A wheel drive has two planetary stages in line. This gear takes torque from the first stage's planet carrier and drives three planets of the second. Distances run outward from a thrust face in the fixed spindle.

- Thrust face: in a 16.5 mm recess, 3 deep, covered by a 0.3 mm shim.
- Planets: module 1, 27 teeth, at radius 22.5, from 3.6 to 16.4.
- A fixed part with a 21 mm bore surrounds the gear from 17 to 26.
- Planet carrier: a steel disc, 6 mm thick, from 26.5.
- An 8 mm shaft runs through the middle at motor speed.
- That shaft's collar, 12 mm across, turns with it at 32.2.
- Torque: 33.5 N m at peak, to be shared evenly by the planets.
- In grease; 600 a year.

A centre distance of 22.5 mm at module 1 gives the sun 18 teeth. To share the load it has no bearing: it floats until its three meshes balance, at 33.5 / (3 × 0.009) = 1,240 N each. With a form factor of 0.3, that bends a tooth by about 320 MPa over 12.8 mm of face, which calls for case-hardened 16MnCr5.

The teeth run on to the far end, where they are topped to 18.6 mm and become the spline for the carrier disc. One pass of the hob cuts both. A 9 mm bore clears the inner shaft by 0.5 mm all round. Under the teeth this leaves a tube of 15.5 / 9 mm, twisted by 52 MPa at peak.

The inner end is a plain 15 mm stub that enters the recess and runs on the shim. Its face is ground. The other end stops at 32 mm, 0.2 mm from the collar.

CAD program (CadQuery, mm):

```python
"""Output sun. It has no bearing: it floats between its planets, so that they share the load.

z = 0 is its inner face, 0.4 mm outward of the thrust face. Names in _S are places along the axle; the thrust face lies at 134.
"""

import math
import cadquery as cq

THRUST_S = 134
WHEEL_BEARING, WHEEL_BEARING_S = (60, 85, 13), (124, 151)  # the wheel's two bearings: bore, outside and width, then where each begins
SPINDLE_END_S = WHEEL_BEARING_S[0] + WHEEL_BEARING[2]
DISC_ROOM_S = 160
MODULE = 1
SUN_TEETH = 18
BACKLASH = 0.05
SHIM = 0.5
PLANET_FLOAT = 0.1
OUTPUT_SHIM = 0.3
DISC_T = 6
SPLINE_D = 18.6
DISC_S = DISC_ROOM_S + SHIM
INPUT_S = DISC_S + DISC_T
OUTPUT_SUN_S, SPLINE_END_S, SUN_BORE, SUN_STUB_D = THRUST_S + OUTPUT_SHIM + PLANET_FLOAT, INPUT_S - SHIM, 9, 15
CHAMFER = 0.3


def polar(r, angle):
    return r * math.cos(math.radians(angle)), r * math.sin(math.radians(angle))


def flank(module, teeth, root, tip, thinner, steps=2):
    """(radius, half the tooth's angle in degrees) along a 20 degree involute, from its start to the tip diameter."""
    pressure = math.radians(20)
    base = module * teeth / 2 * math.cos(pressure)
    start = max(base, root / 2)
    first, last = (math.sqrt((r / base) ** 2 - 1) for r in (start, tip / 2))
    half = (math.pi * module / 2 - thinner) / (module * teeth) + math.tan(pressure) - pressure
    rolls = [first + (last - first) * math.sqrt(k / steps) for k in range(steps + 1)]
    return [(base * math.hypot(1, t), math.degrees(half - t + math.atan(t))) for t in rolls]


def gear(module, teeth):
    """Outline of a spur gear with a tooth on +x."""
    root, tip = module * (teeth - 2.5), module * (teeth + 2)
    side = flank(module, teeth, root, tip, BACKLASH * module)
    foot, pitch = side[0][1], 360 / teeth
    outline = cq.Workplane("XY").moveTo(*polar(root / 2, -foot))
    for k in range(teeth):
        middle = k * pitch
        lower, upper = ([polar(r, middle + way * a) for r, a in side] for way in (-1, 1))
        outline = (
            outline.lineTo(*lower[0])
            .threePointArc(lower[1], lower[2])
            .threePointArc(polar(tip / 2, middle), upper[2])
            .threePointArc(upper[1], upper[0])
            .lineTo(*polar(root / 2, middle + foot))
            .threePointArc(polar(root / 2, middle + pitch / 2), polar(root / 2, middle + pitch - foot))
        )
    return outline.close()


stub, tip = SPINDLE_END_S + SHIM - OUTPUT_SUN_S, MODULE * (SUN_TEETH + 2) + 1
step, end = DISC_S - OUTPUT_SUN_S, SPLINE_END_S - OUTPUT_SUN_S
sun = (
    cq.Workplane("XZ")
    .polyline([
        (SUN_BORE / 2, 0),
        (SUN_STUB_D / 2 - CHAMFER, 0),
        (SUN_STUB_D / 2, CHAMFER),
        (SUN_STUB_D / 2, stub),
        (tip / 2, stub),
        (tip / 2, step),
        (SPLINE_D / 2, step),
        (SPLINE_D / 2, end - CHAMFER),
        (SPLINE_D / 2 - CHAMFER, end),
        (SUN_BORE / 2, end),
    ])
    .close()
    .revolve(360, (0, 0, 0), (0, 1, 0))
    .intersect(gear(MODULE, SUN_TEETH).extrude(end))
)

result = sun
```
